To saw several pieces to one length, the operator pushes the bar against a stop in front of the blade. This is that stop.

It slides and turns on a 12 mm round rod, which runs parallel to the stock. Seen from the front, the rod's axis lies 99 mm to the left of the fixed jaw's gripping face and 34 mm below the vise table. Stock lies on the table against that jaw, so even thin bar in this corner has to meet the stop. A bought knob, 22 mm across with 14 mm of M6 thread, presses on the rod to lock the stop without tools.

Reckon with 150 N along the rod, at any point of the stop. It is wetted by coolant and knocked by steel bar. 1,200 a year.

From the rod to the corner between table and jaw it is the root of (99² + 34²) = 105 mm. I make the arm 156 mm long, so that it also meets stock standing against the jaw, up to about 86 mm above the table. Turning it on the rod suits it to thin or tall stock.

A flat arm needs only an outline and two holes, so it is laser cut from 12 mm S235 plate. The thickness gives the rod a bore as long as its own diameter, and leaves 3 mm of steel on each side of the M6 thread, which enters from the lower edge. About 10 mm of thread lie between edge and bore, and the knob's 14 mm reach the rod.

At the tip, 150 N bend the section beside the bore, less the M6 thread that crosses it, with about 150 x 156 / (19.9 x 12² / 6 - 10 x 6³ / 72) = 52 MPa. The load's leverage falls toward the tip, so the arm tapers to 6 mm. A bore of 12.2 mm slides freely, but that is too loose for sawing to one length. Over 12 mm of bore, 0.2 mm of play lets the arm tilt until its tip gives way by 0.2 / 12 x 156 = 2.6 mm, and the knob, which presses square to this movement, can't hold it against 150 N. So the bore is cut undersize and reamed to 12 H8, once the arm is tapped and painted, so that neither burr nor paint tightens it. On a rod drawn to h9, which I ask of the rod's designer, that leaves at most 0.07 mm of play, or 0.9 mm at the tip. Every bar pushes the arm the same way, so the operator takes this up with a firm push before measuring the first piece.

The part in build123d (millimetres):

```python
"""Stock stop. The origin lies on the rod's axis, in the stop's front face; x runs along the arm, y along the rod toward the stock, and the knob is below."""

from math import atan2, cos, degrees, dist, pi, radians, sin
from build123d import *

STOP_T = 12
X = (1, 0, 0)
Y = (0, 1, 0)
Z = (0, 0, 1)
CUT = Mode.SUBTRACT
HERE = Location()


def point(frame, *p):
    return list((frame * Pos(*p)).position)


def way(frame, v):
    return list(Vector(point(frame, *v)) - frame.position)


def polar(r, angle, centre=(0, 0)):
    return centre[0] + r * cos(radians(angle)), centre[1] + r * sin(radians(angle))


def several(items):
    return items if isinstance(items, list) else [items]


def across(axis, at):
    return {X: Plane.YZ.offset(at), Y: Plane.XZ.offset(-at), Z: Plane.XY.offset(at)}[axis].location


def rounded(a, b, c):
    """Start, middle and end of the arc at corner b of the path a, b, c; a sharp corner gives one point."""
    turn = shifted(a, b, c, 0)[1]
    if not any(b[2:]) or abs(turn) < 1e-6:
        return [b[:2]]
    radius = b[2] if turn > 0 else -b[2]
    centre, heading = shifted(a, b, c, radius)[0], atan2(b[1] - a[1], b[0] - a[0])
    return [polar(radius, degrees(heading + turn * k / 2) - 90, centre) for k in range(3)]


def outline(corners):
    """A sketch through corners (a, b) or (a, b, radius)."""
    bends = [rounded(*three) for three in zip(corners[-1:] + corners, corners, corners[1:] + corners)]
    with BuildSketch() as sketch:
        with BuildLine():
            arcs = [ThreePointArc(*bend, mode=Mode.PRIVATE) for bend in bends if len(bend) > 1]
            lines = [Line(a[-1], b[0], mode=Mode.PRIVATE) for a, b in zip(bends, bends[1:] + bends) if dist(a[-1], b[0]) > 1e-6]
        make_face([edge for curve in lines + arcs for edge in curve.edges()])
    return sketch.sketch


def shifted(a, b, c, by):
    """Corner b of the path a, b, c, moved so that both legs lie further left."""
    first, second = atan2(b[1] - a[1], b[0] - a[0]), atan2(c[1] - b[1], c[0] - b[0])
    first, second = (second if a == b else first), (first if b == c else second)
    turn = (second - first + pi) % (2 * pi) - pi
    return polar(by / cos(turn / 2), degrees(first + turn / 2) + 90, b), turn


def prism(axis, corners, lo, hi, mode=Mode.ADD, at=HERE):
    extrude(at * across(axis, lo) * outline(corners), hi - lo, dir=way(at, axis), mode=mode)


def boss(axis, centres, d, lo, hi, mode=Mode.ADD, at=HERE):
    with Locations(*[at * across(axis, (lo + hi) / 2) * Pos(*c) for c in several(centres)]):
        Cylinder(d / 2, hi - lo, mode=mode)


def hole(axis, centres, d, lo, hi, at=HERE):
    boss(axis, centres, d, lo, hi, CUT, at)


O = (0, 0)
STOCK_STOP_OUTLINE = [(-14, -16, 10), (22, -16, 20), (122, -8, 20), (156, -2, 2), (156, 4, 2), (-14, 17, 12)]

with BuildPart() as part:
    prism(Y, STOCK_STOP_OUTLINE, 0, STOP_T)
    hole(Y, O, 12.02, 0, STOP_T)  # cut undersize, and reamed to 12 H8 after tapping and painting
    hole(Z, (0, STOP_T / 2), 6, -17, 0)

result = part.part
```
